At the rear of a laboratory thermal cycler, a gloved hand pushes a flat lever sideways to free the heating unit, and needs something to hold at the lever's end; 3,000 are needed a year. The lever is 3 mm thick with a round end 30 mm wide, and has a hole for a countersunk M3 × 10 screw from above, 132 mm from its pivot. Below the lever's underside there are 14.5 mm down to an air duct, at both ends of the swing the side of the housing's opening is 18 mm from the hole's axis, the hand pushes with up to 60 N, and the surface is wiped with 70% ethanol or isopropanol.

A hand must be able to push this grip with 60 N in a low gap. It is a plain disc turned from stainless 303 bar, which cuts freely and stands the alcohol wipes. Being round, it needs no set position on its single screw.

The diameter of 30 mm matches the lever's end and leaves 3 mm to the side of the opening. The height of 12 mm leaves 2.5 mm above the duct.

The top is flat to its edge, so it bears on the lever over its full width. A push of 60 N at half height then pulls on the screw with only 60 × 6 / 15 = 24 N. The M3 thread is 8 mm deep and takes the 7 mm of screw that pass the lever; it is blind, so the underside stays closed. The lower edge, where fingers curl round, has a 1 mm chamfer.

The part in build123d (millimetres):

```python
"""Knob, the way up it is fitted: its underside is at z = 0, and the lever's underside rests on it at z = 12."""

from build123d import *

KNOB_D = 30


def pitch_of(d):
    return {3: 0.5, 4: 0.7, 5: 0.8}[d]


def rod(d, z0, z1, taper=0, spots=((0, 0),), mode=Mode.ADD, on=Plane.XY):
    """Circles, drawn at z0, that run to z1 and narrow by the taper."""
    with BuildSketch(on.offset(z0)) as s:
        with Locations(*spots):
            Circle(d / 2)
    extrude(s.sketch, abs(z1 - z0), dir=on.z_dir * (z1 - z0), taper=taper, mode=mode)


def holes(d, z0, z1, spots=((0, 0),), on=Plane.XY, taper=0):
    rod(d, z0, z1, taper, spots, Mode.SUBTRACT, on)


def tapped(d, z0, z1, spots=((0, 0),), on=Plane.XY):
    """Blind threads, drilled three pitches deeper."""
    holes(d, z0, z1, spots, on)
    holes(d - pitch_of(d), z0, z1 + (3 if z1 > z0 else -3) * pitch_of(d), spots, on)


KNOB_H = 12

with BuildPart() as p:
    rod(KNOB_D, 0, KNOB_H)
    chamfer(p.faces().sort_by(Axis.Z)[0].edges(), 1)
    tapped(3, KNOB_H, KNOB_H - 8)

result = p.part
```
